This is the wheel body between a drive hub and its tyre on an indoor robot. Measure along the axle from the gearbox's face.

The hub's flange, 56 mm in diameter, ends in a face at 40 mm, with four M5 threads on a 42 mm circle and a spigot of 24.96 mm that stands 7 mm out. The tyre is nitrile rubber, 127 mm outside and 34 mm wide, moulded in place under heat, with its middle at 28 mm. The gearbox's bracket reaches out to 4 mm, and its screw heads to 9 mm, within a 78.5 mm circle.

The wheel bears 141 N and passes up to 20 N·m. Floors are wet and greasy, and the tyre must not creep or peel off. 300 a year.

The tyre's middle has to sit 12 mm inboard of the hub's face, so the rim is a dish: an 8 mm web at the outer end and a 40 mm wide barrel that reaches back over the hub. Its 95 mm bore clears the gearbox's screw heads, and its inner edge stops 4 mm short of the bracket.

I turn it from aluminium 6061-T6. The web's 25 mm bore centres on the hub's spigot, and four 5.5 mm holes take the screws. At 20 N·m each screw sees 20/(4 × 0.021) = 238 N.

The rubber sits on a 103 mm bed, 34 mm wide, between two lips of 109 mm. The lips centre the rim in the tyre's mould and stop the rubber from walking sideways. The bed is knurled and primed for the bond. The barrel is 4 mm thick under the bed.

The part in build123d (millimetres):

```python
"""Rim. The bed between its lips is knurled, and primed with a rubber-to-metal bonding agent.
z = 0 is the rim's inner edge, 8 mm out from the gearbox's face; z points outward along the axle."""

import math
from build123d import *

CLEAR = {3: 3.4, 4: 4.5, 5: 5.5, 6: 6.6, 8: 9}  # ISO 273 medium
TRACK = 480
RIM_W = 40
RIM_D = 103
RIM_BORE = 95
LIP_D, LIP_W = 109, 3  # the rim's two lips centre it in the tyre's mould, and keep the tyre on
GEARBOX_X = 212
HUB_FLANGE_AT = 32
HUB_FLANGE = 8
HUB_CIRCLE = 42
WEB_BORE = 25


def circle(d, count, start=0):
    return [(d / 2 * math.cos(a), d / 2 * math.sin(a)) for a in (math.radians(start + 360 * k / count) for k in range(count))]


def stepped(*corners):
    """The half section of a turned piece, from (diameter, z) pairs."""
    with BuildSketch(Plane.XZ) as section:
        Polygon(*[(d / 2, z) for d, z in corners], align=None)
    return section.sketch


HUB_HOLES = circle(HUB_CIRCLE, 4, 45)
WEB_AT = HUB_FLANGE_AT + HUB_FLANGE
RIM_FROM = TRACK / 2 - RIM_W / 2 - GEARBOX_X
LEAD_IN = 0.5
RIM_WEB = WEB_AT - RIM_FROM

c = LEAD_IN
with BuildPart() as rim:
    revolve(stepped((RIM_BORE, 0), (LIP_D, 0), (LIP_D, LIP_W), (RIM_D, LIP_W), (RIM_D, RIM_W - LIP_W), (LIP_D, RIM_W - LIP_W), (LIP_D, RIM_W),
                    (WEB_BORE, RIM_W), (WEB_BORE, RIM_WEB + c), (WEB_BORE + 2 * c, RIM_WEB), (RIM_BORE, RIM_WEB)), Axis.Z)
    with Locations(*HUB_HOLES):
        Hole(CLEAR[5] / 2, RIM_W)

result = rim.part
```
